Between the output winding of an isolation transformer and the earthed foil around it there must be solid insulation, which also forms the outer wall of an air duct.

- Datum: the coil's axis and lower end. The coil is 226 mm high.
- The output winding measures 104 × 178 mm outside, with 19 mm corners. The insulation touches it at the sides. At front and rear, 8 mm spacers at ±30 mm and corner rods hold a 10 mm duct open.
- The foil lies directly on the outside. It is 205.2 mm high and begins 10.4 mm above the lower end. Another winding is later wound taut over it.
- The foil's earth lead, 3.2 mm thick, lies on its inner face at the middle of the rear. It starts 15 mm above the foil's lower edge and runs down.
- 10 kV impulse; 220 °C.
- Quantity: 1,200 a year.

Aramid sheet is wound over the duct's spacers to a thickness of 1 mm. It follows the winding at the sides and stands 10 mm off at front and rear, so it measures 104 × 198 mm inside. At the sides it has winding on one face and earthed foil on the other, and the impulse stresses it at 10 kV/mm. That is to be tested.

The sheet covers the full 226 mm. It runs 10.4 mm past the foil at both ends, so a discharge cannot simply step round the edge.

The earth lead would make a lump under the foil. A notch at the middle of the rear takes it instead, 10 mm wide and 29 mm high from the lower end. The lead has 3.4 mm free on each side. Its end lies 10.4 + 15 = 25.4 mm above the lower end, which leaves 29 − 25.4 = 3.6 mm at the top. A notch that stopped level with the lead's end would leave none, and a lead that sits slightly high would ride up on the sheet and make the lump after all. Because the notch opens into the duct, 10 + 1 − 3.2 = 7.8 mm of air remains between lead and winding.

CAD program (CadQuery, mm):

```python
"""Winding barrier. Origin on the coil's axis at mid-height, 113 mm above its lower end; the rear is at +y."""

import cadquery as cq

LEG_W = 70
STACK = 110
WINDOW_H = 250
TURN_PITCH = 7.6
HALF_LAYER, BREAK_H = 12, 3 * TURN_PITCH  # the winding over the foil: turns on each side of a gap in its outer layer, and the gap's height
BLOCK_T = 12
COIL_H = WINDOW_H - 2 * BLOCK_T
WINDING_H = 2 * HALF_LAYER * TURN_PITCH + BREAK_H
WEDGE_GAP = 8
TUBE_T = 2
SECONDARY_BUILD = 14
BARRIER_T = 1
TAIL_LAP = 15
TAIL_PLAY = 3.6  # over the lead's end, for a lead that sits high
TAIL_NOTCH = 10
DUCT = 10  # at front and rear only; at the sides the layers lie on each other


def over(outline, build, duct=0):
    """The outline (half width, half depth, corner radius) after winding on a build and laying in a duct."""
    return outline[0] + build, outline[1] + build + duct, outline[2] + build


TUBE_IN = (LEG_W / 2 + 1, STACK / 2 + WEDGE_GAP, 3)
TUBE_OUT = over(TUBE_IN, TUBE_T)
SECONDARY_IN = over(TUBE_OUT, 0, DUCT)
SECONDARY_OUT = over(SECONDARY_IN, SECONDARY_BUILD)
BARRIER_IN = over(SECONDARY_OUT, 0, DUCT)
SHIELD_IN = over(BARRIER_IN, BARRIER_T)


def band(inner, outer, height):
    """A coil layer between two outlines."""
    core = cq.Workplane("XY").box(2 * inner[0], 2 * inner[1], height).edges("|Z").fillet(inner[2])
    return cq.Workplane("XY").box(2 * outer[0], 2 * outer[1], height).edges("|Z").fillet(outer[2]).cut(core)


def make_winding_barrier():
    # notch for the shield's lead
    notch = (
        cq.Workplane("XY", origin=(0, BARRIER_IN[1], TAIL_LAP + TAIL_PLAY - WINDING_H / 2 - COIL_H / 2))
        .box(TAIL_NOTCH, BARRIER_T, COIL_H / 2, centered=(True, False, False))
    )
    return band(BARRIER_IN, SHIELD_IN, COIL_H).cut(notch)


result = make_winding_barrier()
```
